- Encloses the camera lift's motor on a pipe crawler's deck, and carries the lower pivots of two lift links.
- Datum: the gear housing's front face, the deck and the centre plane.
- Motor: 26 mm across, on an axis 16 mm above the deck, reaching 110 mm ahead of the face. Its flange has a sealed 29 mm spigot from 10 to 4 mm ahead, then two ears, 4 mm thick, that reach 22 mm to each side and must be trapped.
- Housing threads: M4, at 29 mm each side, 6 and 48 mm up.
- The motor's plug goes down a 15 mm deck port 100 mm ahead, inside an O-ring 22 × 42 mm. Two M4 screws come up through the deck, 15.5 mm to each side of the port's centre, and stand 7.5 mm out of it.
- Link pivots: 12 mm ahead and 18 mm up, on 6 mm shoulder screws. The links' mid-planes are 50.8 mm out and their bushes' inner faces 47.3 mm. A knock puts about 650 N on each.
- Gas springs leave 51 mm between them, except in the last 30 mm before the housing.
- Watertight at 10 m; 150 a year.

One block serves as can and pivot bracket, so the link load goes straight into the housing's screws. It is milled from 6061-T6 and anodised; 150 a year don't pay for a casting tool.

The can is 48 mm wide, which leaves 1.5 mm to each spring. A blind 27 mm bore takes the motor, with a 3 mm end wall and no joint at the front. The bore opens to 29 mm for the spigot's O-ring, and a shallow pocket traps the ears against the housing. At the spigot 1.5 mm of metal remains above the deck.

Near the housing the body widens to 70 mm for four long M4 screws. A 16 mm boss runs across it to faces 47 mm out. At its root 650 × 15.8 / 402 gives 26 MPa. Each screw's shoulder is sunk 1.6 mm, so that the seat and not the thread locates it.

Two M4 threads underneath, inside the deck's O-ring, pull the front down onto the seal without a leak path.

The part in FreeCAD (millimetres):

```python
"""Lift motor cover.

x points to the rear and z up. The housing's front face lies at x = 35, the deck at z = 152 and the centre plane at y = 0.
"""

import math
import FreeCAD as App
import Part
from FreeCAD import Vector

Y, Z = Vector(0, 1, 0), Vector(0, 0, 1)
FORE = Vector(-1, 0, 0)
SIDES = (-1, 1)


def across(half):
    """An outline that is symmetric about its second axis, from its right half."""
    points = [*half, *[(-y, z) for y, z in reversed(half)]]
    return Part.makePolygon([Vector(0, y, z) for y, z in points + points[:1]])


METRIC = {1.6: (0.35, 1.8, 3, 3.4, 1.5), 2: (0.4, 2.3, 3.8, 4.2, 1.5), 2.5: (0.45, 2.8, 4.5, 4.9, 2), 3: (0.5, 3.4, 5.5, 6, 2.5),
          4: (0.7, 4.5, 7, 7.6, 3), 5: (0.8, 5.5, 8.5, 9.5, 4), 6: (1, 6.6, 10, 11, 5), 10: (1, 11, 16, 18, 8), 12: (1.5, 13, 18, 20, 10)}
DECK_TOP = 152
CAN_PORT = (-65, 0)
CAN_FOOT_SCREWS = [(-65, s * 15.5) for s in SIDES]
PIVOT = (64, 198)
LINK_PIVOT = (23, 170)
PIN_D = 6
BOSS_Y = 47
PIVOT_BOSS_D = 16
SHOULDER_SUNK = 1.6
WORM_M = 1.6
WORM_D = 20
WHEEL_Z = 25
WORM_Z = PIVOT[1] - (WORM_M * WHEEL_Z + WORM_D) / 2
FLANGE_X = 25
FLANGE_D = 29
FLANGE_EARS = (6, 10)
FLANGE_REACH = 17
NOSE_HALF = 35
HOUSING_FRONT = 35
CAN_FRONT = -81
CAN_Y = 24
CAN_TOP = 200
CAN_FLANGE = 11
CAN_SCREWS = [(s * 29, z) for s in SIDES for z in (158, 200)]


def prism(start, end, wire):
    """Extrudes an outline along x."""
    face = Part.Face(wire)
    face.translate(Vector(start, 0, 0))
    return face.extrude(Vector(end - start, 0, 0))


def plain(d, depth, point, way):
    return [Part.makeCylinder(d / 2, depth, point, way)]


def seat(d, depth, point, way, lead=0.4):
    """A bore with a lead-in."""
    return [Part.makeCone(d / 2 + lead, d / 2, lead, point, way), *plain(d, depth, point, way)]


def drilled(d, depth, point, way):
    return [*plain(d, depth, point, way), Part.makeCone(d / 2, 0, 0.3 * d, point + way * depth, way)]


def tapped(d, depth, point, way):
    """A blind thread, and the tapping drill's room under it."""
    pitch = METRIC[d][0]
    return [*plain(d, depth, point, way), *drilled(d - pitch, depth + 1.7 * pitch, point, way)]


def clear(d, depth, point, way):
    return plain(METRIC[d][1], depth, point, way)


def pivot_seat(point, s, face, thread, depth):
    """The seat of a shoulder screw in a face on side s, and the thread under it."""
    x, z = point
    return [*plain(PIN_D + 0.1, SHOULDER_SUNK, Vector(x, s * face, z), Y * -s),
            *tapped(thread, depth, Vector(x, s * (face - SHOULDER_SUNK), z), Y * -s)]


def flange_ears(play=0):
    """The motor flange's outline, with an ear toward each end of y."""
    big, small = FLANGE_D / 2 + 0.4 + play, 5 + play
    slope = math.asin((big - small) / FLANGE_REACH)
    big_y, big_z = big * math.sin(slope), big * math.cos(slope)
    ear_y, ear_z = FLANGE_REACH + small * math.sin(slope), small * math.cos(slope)
    tip = FLANGE_REACH + small

    def p(y, z):
        return Vector(0, y, WORM_Z + z)

    return Part.Wire([
        Part.Arc(p(ear_y, -ear_z), p(tip, 0), p(ear_y, ear_z)).toShape(),
        Part.LineSegment(p(ear_y, ear_z), p(big_y, big_z)).toShape(),
        Part.Arc(p(big_y, big_z), p(0, big), p(-big_y, big_z)).toShape(),
        Part.LineSegment(p(-big_y, big_z), p(-ear_y, ear_z)).toShape(),
        Part.Arc(p(-ear_y, ear_z), p(-tip, 0), p(-ear_y, -ear_z)).toShape(),
        Part.LineSegment(p(-ear_y, -ear_z), p(-big_y, -big_z)).toShape(),
        Part.Arc(p(-big_y, -big_z), p(0, -big), p(big_y, -big_z)).toShape(),
        Part.LineSegment(p(big_y, -big_z), p(ear_y, -ear_z)).toShape(),
    ])


can = prism(CAN_FRONT, CAN_FLANGE, across([(CAN_Y, DECK_TOP), (CAN_Y, CAN_TOP - 8), (CAN_Y - 8, CAN_TOP)]))
nose = prism(CAN_FLANGE, HOUSING_FRONT, across([(NOSE_HALF, DECK_TOP), (NOSE_HALF, 208 - 3), (NOSE_HALF - 3, 208)]))
boss = Part.makeCylinder(PIVOT_BOSS_D / 2, 2 * BOSS_Y, Vector(LINK_PIVOT[0], -BOSS_Y, LINK_PIVOT[1]), Y)
can = can.fuse(nose).fuse(boss).removeSplitter()

floor = FLANGE_X + FLANGE_EARS[0]
can = can.cut(prism(floor, HOUSING_FRONT, flange_ears(0.1)))
motor = Vector(floor, 0, WORM_Z)
holes = [*seat(FLANGE_D, FLANGE_EARS[0] + 0.5, motor, FORE), *plain(27, floor - CAN_FRONT - 3, motor, FORE)]
holes += plain(15, 8, Vector(*CAN_PORT, DECK_TOP), Z)
for x, y in CAN_FOOT_SCREWS:
    holes += tapped(4, 8.6, Vector(x, y, DECK_TOP), Z)
for y, z in CAN_SCREWS:
    holes += clear(4, HOUSING_FRONT - CAN_FLANGE, Vector(HOUSING_FRONT, y, z), FORE)
for s in SIDES:
    holes += pivot_seat(LINK_PIVOT, s, BOSS_Y, 5, 11)
for hole in holes:
    can = can.cut(hole)

result = can.removeSplitter()
Part.show(result)
```
